Six suction cups on a lifter share one vacuum line. This part spreads it along the machine. Positions are from the middle of its length.

- Upper side: six shut-off valves at ±150, ±372 and ±442 mm, and a vacuum switch at +20 mm. Each stands on a nipple with a 17 mm foot and a 12.8 mm spigot, 2.5 mm long.
- Operator's side: the supply, at +60 mm, with the same foot and spigot.
- Supports at ±296 mm, each 30 mm wide, hold it from below.
- The volume stays under 1 litre, because its air dilutes the stored vacuum at each grip.
- Full vacuum inside, airtight for years of knocks.
- Both ends are closed by flat covers.
- 150 a year.

Each nipple needs a flat seat 17 mm wide. A square tube of 31.75 mm with 5 mm corners has 21.75 mm of flat; a 25.4 mm tube with the same corners would have 15.4 mm, too little. Round tube would need every foot shaped to fit.

The wall is 2.5 mm, so the spigots fill it without standing into the bore. Vacuum bends the flats by only 0.1 MPa x 26.75² / (2 x 2.5²) = 6 MPa.

At 994 mm long the tube reaches 55 mm past the end valves and holds 0.7 litres.

S235 tube is sawn to length, then drilled 13 mm in a jig: seven holes on top and one in front. Drilling needs no costlier tool than that jig, where a cast or extruded block would. The nipples and covers are welded on, and the whole is leak-tested before its powder coat.

The part in CadQuery (millimetres):

```python
"""Manifold."""

import cadquery as cq

SIDES = (-1, 1)
MANIFOLD_L, MANIFOLD_W, MANIFOLD_WALL, MANIFOLD_R = 994, 31.75, 2.5, 5
VALVES_X = [side * x for side in SIDES for x in (442, 372, 150)[::-side]]
SWITCH_X = 20
NIPPLES_X = [*VALVES_X, SWITCH_X]
STUB_HOLE = 13
TAIL_X = 60


def box_section(length, w, h, wall, r):
    outer = cq.Workplane("XY").box(length, w, h).edges("|X").fillet(r)
    inner = cq.Workplane("XY").box(length, w - 2 * wall, h - 2 * wall).edges("|X").fillet(r - wall)
    return outer.cut(inner)


tube = box_section(MANIFOLD_L, MANIFOLD_W, MANIFOLD_W, MANIFOLD_WALL, MANIFOLD_R)
tube = (
    tube.copyWorkplane(cq.Workplane("XY", origin=(0, 0, MANIFOLD_W / 2)))
    .pushPoints([(x, 0) for x in NIPPLES_X])
    .hole(STUB_HOLE, 2 * MANIFOLD_WALL)
)
tube = (
    tube.copyWorkplane(cq.Workplane("XZ", origin=(0, -MANIFOLD_W / 2, 0)))
    .pushPoints([(TAIL_X, 0)])
    .hole(STUB_HOLE, 2 * MANIFOLD_WALL)
)

result = tube
```
